A viewing lens with a camera on its end, 0.37 kg together and over 130 mm long, has to hang level from the back of a mirror housing in a laser head. From the optical axis, the housing's back face spans 35 mm to each side and 30 mm up and down, with M3 threads at ±29 across and ±14 in height; the lens has an M26 x 1 thread 4 mm long. That face also has four open screw wells, 8 mm wide, at ±23, ±23, which must be closed against dust. A sheet housing 76 mm wide starts at the block's top edge, 2 mm further forward, and the joint there should not show. 200 a year.

A flat plate between lens and block answers all three needs. It is 4 mm thick, so the lens's whole 4 mm thread is in use, four turns of M26 x 1. Lens and camera give only about 0.33 N m, a few newtons at each M3 screw, so thickness is set by the thread and not by strength.

The outline is 82 mm wide and runs from 30 mm below the axis to 40 mm above. It covers the four screw wells, laps 10 mm over the sheet housing's lower edge, and is 3 mm wider than it on each side, so the joint is hidden from behind.

It is laser cut from 6061, then drilled for the screws and tapped for the lens. Nothing on it needs milling, which keeps it cheap at this number.

The model, in build123d:

```python
"""Port plate."""

import math
from collections import namedtuple
from build123d import *

PITCH = {2: 0.4, 3: 0.5, 4: 0.7, 5: 0.8, 6: 1, 8: 1.25}  # ISO 261 coarse
CLEARANCE = {2: 2.4, 3: 3.4, 4: 4.5, 5: 5.5, 6: 6.6, 8: 9}  # ISO 273 medium
SLOT_PLAY, SLOT_SPARE, SLOT_DEEPER = 0.02, 1, 0.5  # a dowel's room in its slot: across, each way along, and under its end
FACES = {"+X": (1, 0, 0), "-X": (-1, 0, 0), "+Y": (0, 1, 0), "-Y": (0, -1, 0), "+Z": (0, 0, 1), "-Z": (0, 0, -1)}
Holes = namedtuple("Holes", "kind d face level places depth through pitch head_d head_depth", defaults=(True, 0, 0, 0))


def plain(d, face, level, places, depth, through=True):
    return Holes("plain", d, face, level, places, depth, through)


def clear(m, face, level, places, depth):
    return plain(CLEARANCE[m], face, level, places, depth)


def tapped(m, face, level, places, depth, through=False, pitch=None):
    return Holes("tapped", m, face, level, places, depth, through, pitch or PITCH[m])


def hole_and_slot(pair):
    """Of two "located" holes, which go over two dowels: the first, reamed, and the outline of the second, a slot. This plate has none."""
    (first, second), r = [complex(*p) for p in pair.places], (pair.d + SLOT_PLAY) / 2
    along = (second - first) / abs(second - first)
    corners = [second + along * complex(a, b) for a, b, _ in oblong(*both(r + SLOT_SPARE), *both(r))]
    return pair._replace(kind="reamed", places=pair.places[:1]), [(c.real, c.imag, r) for c in corners]


def grid(firsts, seconds):
    return [(a, b) for a in firsts for b in seconds]


def both(half, middle=0):
    return (middle - half, middle + half)


def oblong(a0, a1, b0, b1, r=0):
    return [(a0, b0, r), (a1, b0, r), (a1, b1, r), (a0, b1, r)]


PORT_PLATE, PORT_T, PORT_THREAD = oblong(*both(41), -30, 40, 2), 4, (26, 1)
PORT_BOLTS = grid(both(29), both(14))
PORT_HOLES = {"block": clear(3, "+Z", PORT_T, PORT_BOLTS, PORT_T), "lens": tapped(PORT_THREAD[0], "+Z", PORT_T, [(0, 0)], PORT_T, True, PORT_THREAD[1])}


def segments(points):
    """A closed outline of corners (x, y) or (x, y, radius), as lines (start, end) and arcs (start, end, centre, turn)."""
    corners = []
    for k, p in enumerate(points):
        here, before, after = (complex(*q[:2]) for q in (p, points[k - 1], points[(k + 1) % len(points)]))
        if len(p) < 3 or not p[2]:
            corners.append((here, here))
            continue
        come, go = (here - before) / abs(here - before), (after - here) / abs(after - here)
        angle = math.atan2((go / come).imag, (go / come).real)
        back, turn = p[2] * math.tan(abs(angle) / 2), math.copysign(1, angle)
        corners.append((here - come * back, here + go * back, here - come * back + come * 1j * turn * p[2], turn))
    path = []
    for corner, following in zip(corners, corners[1:] + corners[:1]):
        if len(corner) > 2:
            path.append(corner)
        if abs(following[0] - corner[1]) > 1e-6:
            path.append((corner[1], following[0]))
    return path


def outline(points):
    """The sketch of such an outline."""
    with BuildSketch() as sketch:
        with BuildLine():
            for start, end, *arc in segments(points):
                ends = (start.real, start.imag), (end.real, end.imag)
                if arc:
                    RadiusArc(*ends, -arc[1] * abs(start - arc[0]))
                else:
                    Line(*ends)
        make_face()
    return sketch.sketch


def slab(points, low, high, plane=Plane.XY, mode=Mode.ADD):
    extrude(plane.offset(low) * outline(points), amount=high - low, dir=plane.z_dir, mode=mode)


def mouths(holes):
    """Where the holes enter the piece."""
    return [{"X": (holes.level, a, b), "Y": (a, holes.level, b), "Z": (a, b, holes.level)}[holes.face[1]] for a, b in holes.places]


def seats(holes, *frames, sink=None):
    """Where the heads of the screws in these holes bear, for each placed copy of the piece."""
    down = holes.head_depth if sink is None else sink
    return [frame * Plane(p, z_dir=FACES[holes.face]).location * Pos(0, 0, -down) for frame in frames or [Pos()] for p in mouths(holes)]


def pilot(holes):
    """Diameter and depth that are drilled before a tap or a reamer."""
    if holes.kind == "tapped":
        return round(holes.d - holes.pitch + 0.001, 1), holes.depth + (0 if holes.through else 2 * holes.pitch)
    return round(holes.d - 0.2, 1), holes.depth + (0 if holes.through else 0.7)


def drill(*patterns):
    """Cuts hole patterns; threads are plain, at their major diameter."""
    for holes in patterns:
        if holes.kind == "located":
            holes, slot = hole_and_slot(holes)
            plane = {"X": Plane.YZ.offset(holes.level), "Y": Plane.XZ.offset(-holes.level), "Z": Plane.XY.offset(holes.level)}[holes.face[1]]
            extrude(plane * outline(slot), amount=holes.depth + SLOT_DEEPER, dir=-Vector(FACES[holes.face]), mode=Mode.SUBTRACT)
        r, head = holes.d / 2, holes.head_d / 2
        if holes.head_depth:
            side = [(head, 0), (head, -holes.head_depth), (r, -holes.head_depth)]
        else:
            side = [(head, 0), (r, r - head)] if head else [(r, 0)]
        side.append((r, -holes.depth))
        if holes.kind in ("tapped", "reamed") and not holes.through:
            d, depth = pilot(holes)
            side += [(d / 2, -holes.depth), (d / 2, -depth)]
        cutter = Solid.revolve((Plane.XZ * outline([(0, 0), *side, (0, side[-1][1])])).face(), 360, Axis.Z)
        add([place * cutter for place in seats(holes, sink=0)], mode=Mode.SUBTRACT)


points = PORT_PLATE
low = 0
high = PORT_T
holes = PORT_HOLES

with BuildPart() as plate:
    slab(points, low, high)
    drill(*holes.values())

result = plate.part
```
